If a robot arm's first joint overruns, this part on the turning side strikes a lever on the fixed base and ends the movement. It sits in a cast aluminium lug 19 mm thick, in a reamed 11 mm through hole, and hangs below the lug's lower face, which is the datum. The lever's flank lies from 1 to 11 mm below that face, a fixed foot begins at 11 mm, and the lever gives way at 7.5 kN at most, from either side. The hall is dry, and the yearly need is 400.

The blow bends the part where it enters the lug. I turn it from C45 bar with a head of 13 mm diameter and 10 mm length, which stays 1 mm clear of the foot. The lever touches it from 1 to 9.5 mm down, so the force acts 5.25 mm below the lug: 7500 × 5.25 / 1000 = 39 Nm. The shank, just under 11 mm, has a section modulus of 130 mm³, which gives 303 MPa, under the 340 MPa yield of normalised C45.

The shank is 18 mm long and ends 1 mm inside the lug. It is 0.02 mm smaller than the hole, so it slides in from below with retaining compound and puts no press stress into the casting. The head's shoulder sets the depth. Ends and shoulder are chamfered 0.5 mm.

CAD program (build123d, mm):

```python
"""Stop pin, upright as fitted. z counts from the floor under the robot: the lug's lower face, the datum, lies at z = 219, and the head hangs below it."""

import math
from typing import NamedTuple
from build123d import *

SLIP = 0.02
LEAD = 0.5  # lead-in chamfer
PITCH = {3: 0.5, 4: 0.7, 5: 0.8, 6: 1.0, 8: 1.25, 12: 1.0}
DRILL_POINT = 0.3  # height of a 118 degree point, in diameters
BLADE = 3


def both(size, about=0):
    return about - size, about + size


def pilot_hole(holes):
    """Diameter and depth of what is drilled before the tap or reamer."""
    if holes.kind == "tap":
        return round(holes.d - PITCH[holes.d], 1), holes.depth + 3 * PITCH[holes.d]
    return (round(holes.d, 1) - (0.2 if holes.d <= 13 else 0.25), holes.depth + 1) if holes.kind == "ream" else (holes.d, holes.depth)


def lathe(points):
    """The solid that a profile (r, z) sweeps about z."""
    return Solid.revolve(Face(Wire.make_polygon([(r, 0, z) for r, z in points])), 360, Axis.Z)


def cut(*patterns):
    """Takes patterns of holes out of the piece that is being built."""
    for h in patterns:
        r, top = h.d / 2, h.over or 0.01
        mouth = [(h.head / 2, top), (h.head / 2, 0), (r, 0)] if h.head else [(r + h.lead, top), (r + h.lead, 0), (r, -h.lead)] if h.lead else [(r, top)]
        floor = [(r, -h.depth), (0, -h.depth)]
        if h.blind:
            d, depth = pilot_hole(h)
            floor = [(r, -h.depth), (d / 2, -h.depth), (d / 2, -depth), (0, -depth - DRILL_POINT * d)]
        tool = lathe([(0, top), *mouth, *floor])
        add([tool.moved(spot.location) for spot in h.spots], mode=Mode.SUBTRACT)


def mark(*notches):
    for n in notches:
        add(along_z(belted((0, 0, BLADE / 2), (n.length, 0, BLADE / 2)), -n.depth, 1).moved(n.spot.location), mode=Mode.SUBTRACT)


def turn(points, mode=Mode.ADD):
    """Revolves a profile (r, z) in the piece that is being built."""
    with BuildSketch(Plane.XZ) as profile:
        Polygon(*points, align=None)
    revolve(profile.sketch, Axis.Z, mode=mode)


def stepped(start, steps, inside=False):
    """One side of a turned profile, going up from z = start: each step is (diameter, z at which it ends). Edges that lead into a fit are chamfered."""
    points, way = [], 1 if inside else -1
    for k, (d, end) in enumerate(steps):
        r, low = d / 2, steps[k - 1][1] if k else start
        proud = lambda j: not 0 <= j < len(steps) or way * (steps[j][0] - d) >= 4 * LEAD
        points += [(r + way * LEAD, low), (r, low + LEAD)] if proud(k - 1) else [(r, low)]
        points += [(r, end - LEAD), (r + way * LEAD, end)] if proud(k + 1) else [(r, end)]
    return points


class Turned(NamedTuple):
    """A piece off the lathe: its outside and its bore as steps along z."""

    start: float
    outside: list
    bore: list = ()

    def profile(self):
        end = self.outside[-1][1]
        return stepped(self.start, self.outside) + (stepped(self.start, self.bore, True) if self.bore else [(0, self.start), (0, end)])[::-1]


def belted(*circles):
    """The face inside a string round circles (u, v, radius), listed anticlockwise; a radius of 0 is a corner."""
    runs = []
    for (u0, v0, r0), (u1, v1, r1) in zip(circles, circles[1:] + circles[:1]):
        normal = math.atan2(v1 - v0, u1 - u0) - math.acos((r0 - r1) / math.hypot(u1 - u0, v1 - v0))
        way = Vector(math.cos(normal), math.sin(normal))
        runs.append((Vector(u0, v0) + way * r0, Vector(u1, v1) + way * r1))
    edges = []
    for (a, b), (c, _) in zip(runs, runs[1:] + runs[:1]):
        edges += [Edge.make_line(a, b)] + ([Edge.make_tangent_arc(b, b - a, c)] if (c - b).length > 1e-6 else [])
    return Face(Wire(edges))


def along_z(face, z0, z1):
    return Solid.extrude(face.moved(Pos(0, 0, z0)), (0, 0, z1 - z0))


FLAT = 0.5
RIM_Z = (219, 231)
LUG_TOP = 238
PIN_D = 13
PIN_L = 10
PIN_SHANK = 11
STOP_PIN = Turned(RIM_Z[0] - PIN_L, [(PIN_D, RIM_Z[0]), (PIN_SHANK - SLIP, LUG_TOP - 1)])


def slab(x=(-999, 999), y=(-999, 999), z=(-999, 999)):
    return Solid.make_box(x[1] - x[0], y[1] - y[0], z[1] - z[0], Plane((x[0], y[0], z[0])))


def flat(d, z0, z1):
    """What is milled off a shaft for a D-bore."""
    return slab((d / 2 - FLAT, d), both(d), (z0, z1))


shape = STOP_PIN
holes = ()
flats = ()
notches = ()

with BuildPart() as piece:
    turn(shape.profile())
    for size in flats:
        add(flat(*size), mode=Mode.SUBTRACT)
    cut(*holes)
    mark(*notches)

result = piece.part
```
